The forearm of a welding robot rolls ±150° and carries a wrist fork at its front. Its middle section has to bridge 382 mm between two flat joints. At the rear, datum zero, a flange offers a 100 mm spigot, 3 mm high, and eight M6 threads on a 136 mm circle, at 47° and 66° above and below the horizontal on both sides. At the front the fork brings six M8 screws at (±42, 38), (±40, -6) and (±34, -56) from the roll axis, and two 6 mm dowels at (±44, -30). A still liner of 41 mm diameter runs along the axis with four motor leads wound round it, which a fitter must be able to reach. The leads go on through a cable gland in the fork, 10 mm to the right of the roll axis and 40 mm above it; the gland is 25 mm across its corners and stands 19 mm back into the tube. Braking puts about 500 N m of bending on the rear joint. Plan for 2,000 a year in spatter and dust.

Stiffness at low weight decides this part, since it hangs far out on the arm. I choose A356, cast in a steel die round one sand core; 2,000 a year repays the die and gives a clean skin.

The tube is about 112 × 119 mm, or 128 mm wide over its flat side panels, with 7 mm walls and large corner radii. Taken as a round tube of 118 mm its section modulus is 64,000 mm³, so 500 N m gives about 8 MPa. Toward the fork it widens to about 156 × 148 mm to get round the six M8 threads.

The rear flange is 11 mm thick. Its M6 heads sit outside the tube on small milled seats, where a key comes in from the side.

Two hand holes of about 36 mm in the left side lead to the cables. They open in a flat panel, so a plain sheet cover on eight M4 screws closes both. The core follows the raised pad on top, which keeps the wall even. Apart from the screw seats, only the two end faces and the rear one's recess are milled.

The model, in CadQuery:

```python
"""Forearm tube. x runs forward along the roll axis, y to the left and z up; the rear joint, the brief's datum zero, lies at x = 308."""

import math
import cadquery as cq

DRAFT = 1.2
LEAD_IN = 0.5
PITCH = {4: 0.7, 6: 1, 8: 1.25}


def polar(radius, angle):
    return radius * math.cos(math.radians(angle)), radius * math.sin(math.radians(angle))


def outline(plane, *points):
    """A closed wire on the plane through corners (x, y) or (x, y, radius)."""
    wire = cq.Workplane(plane)
    for i, (before, point, after) in enumerate(zip(points[-1:] + points[:-1], points, points[1:] + points[:1])):
        p, radius = cq.Vector(*point[:2]), sum(point[2:])
        a = (cq.Vector(*before[:2]) - p).normalized()
        b = (cq.Vector(*after[:2]) - p).normalized()
        half = a.getAngle(b) / 2
        reach = radius / math.tan(half) if radius else 0
        start = p + a * reach
        wire = wire.lineTo(start.x, start.y) if i else wire.moveTo(start.x, start.y)
        if radius:
            middle = p + (a + b).normalized() * (radius * (1 / math.sin(half) - 1))
            end = p + b * reach
            wire = wire.threePointArc((middle.x, middle.y), (end.x, end.y))
    return wire.close()


def rounded(length, width, radius=0, x=0, y=0):
    return [(x + i * length / 2, y + j * width / 2, radius) for i, j in ((-1, -1), (1, -1), (1, 1), (-1, 1))]


def slab(points, height, edge=0, draft=DRAFT):
    """An outline in x and z, drawn both ways from the parting plane y = 0, its far edges rounded."""
    half = outline("XZ", *points).extrude(height, taper=draft)
    if edge:
        half = half.faces("<Y").edges().fillet(edge)
    return half.mirror("XZ", union=True)


def flowing(rows, wall=0, step=25):
    """A smooth body along x through rows (x, z0, z1, y0, y1, corner radius at y0, at y1), y counted to the right, with draft from y = 0; with wall, the room inside."""
    rates = [[(v - u) / (b[0] - a[0]) for u, v in zip(a, b)] for a, b in zip(rows, rows[1:])]
    slopes = [rates[0], *([2 * p * q / (p + q) if p * q > 0 else 0 for p, q in zip(a, b)] for a, b in zip(rates, rates[1:])), rates[-1]]
    count, wires = round((rows[-1][0] - rows[0][0]) / step), []
    for i in range(count + 1):
        x = rows[0][0] + (rows[-1][0] - rows[0][0]) * i / count
        k = max(n for n in range(len(rows) - 1) if rows[n][0] <= x)
        h = rows[k + 1][0] - rows[k][0]
        t = (x - rows[k][0]) / h
        _, z0, z1, y0, y1, r0, r1 = (
            (1 + 2 * t) * (1 - t) ** 2 * a + t * (1 - t) ** 2 * h * p + t * t * (3 - 2 * t) * b + t * t * (t - 1) * h * q
            for a, b, p, q in zip(rows[k], rows[k + 1], slopes[k], slopes[k + 1])
        )
        z0, z1, y0, y1, r0, r1 = z0 + wall, z1 - wall, y0 + wall, y1 - wall, max(r0 - wall, 4), max(r1 - wall, 4)
        low, high = (abs(y) * math.tan(math.radians(1.5 * DRAFT)) for y in (y0, y1))
        section = cq.Plane(origin=(x, 0, 0), xDir=(0, 0, 1), normal=(1, 0, 0))
        wires.append(outline(section, (z0, 0), (z0 + low, y0, r0), (z1 - low, y0, r0), (z1, 0), (z1 - high, y1, r1), (z0 + high, y1, r1)).val())
    return cq.Workplane(obj=cq.Solid.makeLoft(wires))


def tapped(body, plane, points, size, depth):
    """Threaded holes down from the plane; the tap drill goes three pitches deeper."""
    core = round(size - PITCH[size] + 0.01, 1)
    return (
        body.copyWorkplane(cq.Workplane(plane))
        .pushPoints(points).hole(core, depth + 3 * PITCH[size])
        .pushPoints(points).hole(size, depth)
    )


R_OUTPUT = 100
ROLL_FLANGE_FRONT, TUBE_FLANGE, TUBE_END, TUBE_WALL = 308, 11, 690, 7
FLANGE_BACK = ROLL_FLANGE_FRONT + TUBE_FLANGE
TUBE_ROWS = [(312, -57, 57, -56, 56, 50, 50), (420, -59, 60, -56, 56, 46, 46), (620, -59, 62, -56, 56, 44, 44), (655, -66, 63, -62, 62, 40, 40), (680, -83, 63, -76, 76, 34, 34), (696, -85, 63, -78, 78, 32, 32)]
TUBE_PANEL, TUBE_PANEL_Y, HAND_HOLES, HAND_HOLE = (492, -4), 64, (430, 560), 36  # the hand holes are under the left panel's cover
TUBE_COVER = cq.Plane(origin=(TUBE_PANEL[0], TUBE_PANEL_Y, TUBE_PANEL[1]), xDir=(1, 0, 0), normal=(0, 1, 0))
TUBE_COVER_BOLTS = [(x, z) for x in (-132, -44, 44, 132) for z in (-23, 23)]
TUBE_BOLTS = [polar(68, s * a + turn) for a in (47, 66) for s in (1, -1) for turn in (0, 180)]
FORK_FACE = cq.Plane(origin=(TUBE_END, 0, 0), xDir=(0, 1, 0), normal=(1, 0, 0))
FORK_BOLTS = [(s * y, z) for s in (1, -1) for y, z in ((42, 38), (40, -6), (34, -56))]
FORK_DOWELS = [(-44, -30), (44, -30)]


def tube_skin():
    flange = outline(
        "XY",
        (ROLL_FLANGE_FRONT, 0), (ROLL_FLANGE_FRONT, 74.8), (FLANGE_BACK + 1, 74.8, 2),
        (FLANGE_BACK + 2, 60, 4), (FLANGE_BACK + 16, 52), (FLANGE_BACK + 16, 0),
    ).revolve(360, (0, 0), (1, 0))
    return (
        flowing(TUBE_ROWS, step=16)
        .cut(cq.Workplane("XY").box(20, 240, 240).translate((TUBE_END + 10, 0, 0)))
        .union(flange)
        .union(slab(rounded(336, 80, 32, *TUBE_PANEL), TUBE_PANEL_Y, 6, 4))  # flat side panels
        .union(slab([(314, -75), (334, -77, 20), (440, -54), (314, -50)], 18, 0, 6))  # gusset under the root
        .union(slab([(466, 54), (486, 65, 10), (672, 64, 6), (682, 54)], 22, 0, 6))  # pad on top
    )


def tube_room():
    room = (
        flowing([(330, *TUBE_ROWS[0][1:]), *TUBE_ROWS[1:3], (660, *TUBE_ROWS[3][1:])], wall=TUBE_WALL, step=22)
        .union(slab(rounded(320, 64, 25, *TUBE_PANEL), TUBE_PANEL_Y - TUBE_WALL, 4, 4))  # behind the side panels
        .union(slab([(470, 47), (490, 58, 6), (656, 57, 6), (668, 47)], 15, 0, 6))  # keeps the wall even under the pad on top
    )
    r = (HAND_HOLE + 1) / 2
    for x in HAND_HOLES:
        room = room.union(cq.Workplane(obj=cq.Solid.makeCone(r, r - 26 * math.tan(math.radians(2)), 26, cq.Vector(x, 50, TUBE_PANEL[1]), cq.Vector(0, 1, 0))))
    return (
        room
        .union(cq.Workplane("YZ", origin=(ROLL_FLANGE_FRONT - 8, 0, 0)).circle(93 / 2).extrude(36))
        .union(cq.Workplane("YZ", origin=(650, 0, 13)).rect(54, 82).extrude(48).edges("|X").fillet(20))
    )


tube = tube_skin().cut(tube_room())

# the output's seat, with a lead-in
r_seat = (R_OUTPUT + 0.04) / 2
tube = tube.cut(
    outline(
        "XY",
        (ROLL_FLANGE_FRONT, 0), (ROLL_FLANGE_FRONT, r_seat + LEAD_IN), (ROLL_FLANGE_FRONT + LEAD_IN, r_seat),
        (ROLL_FLANGE_FRONT + 4, r_seat), (ROLL_FLANGE_FRONT + 4, 0),
    ).revolve(360, (0, 0), (1, 0))
)

# the screws' seats behind the flange, and their clearance holes
for y, z in TUBE_BOLTS:
    tube = tube.cut(cq.Workplane("YZ", origin=(FLANGE_BACK, 1.28 * y, 1.28 * z)).circle(25).extrude(4))
tube = tube.copyWorkplane(cq.Workplane("YZ", origin=(FLANGE_BACK, 0, 0))).pushPoints(TUBE_BOLTS).hole(6.6, TUBE_FLANGE)

# threads for the fork and the cover, and the fork's dowels
tube = tapped(tube, FORK_FACE, FORK_BOLTS, 8, 20)
tube = tapped(tube, TUBE_COVER, TUBE_COVER_BOLTS, 4, 8)
tube = tube.copyWorkplane(cq.Workplane(FORK_FACE)).pushPoints(FORK_DOWELS).hole(6, 10)

result = tube
```
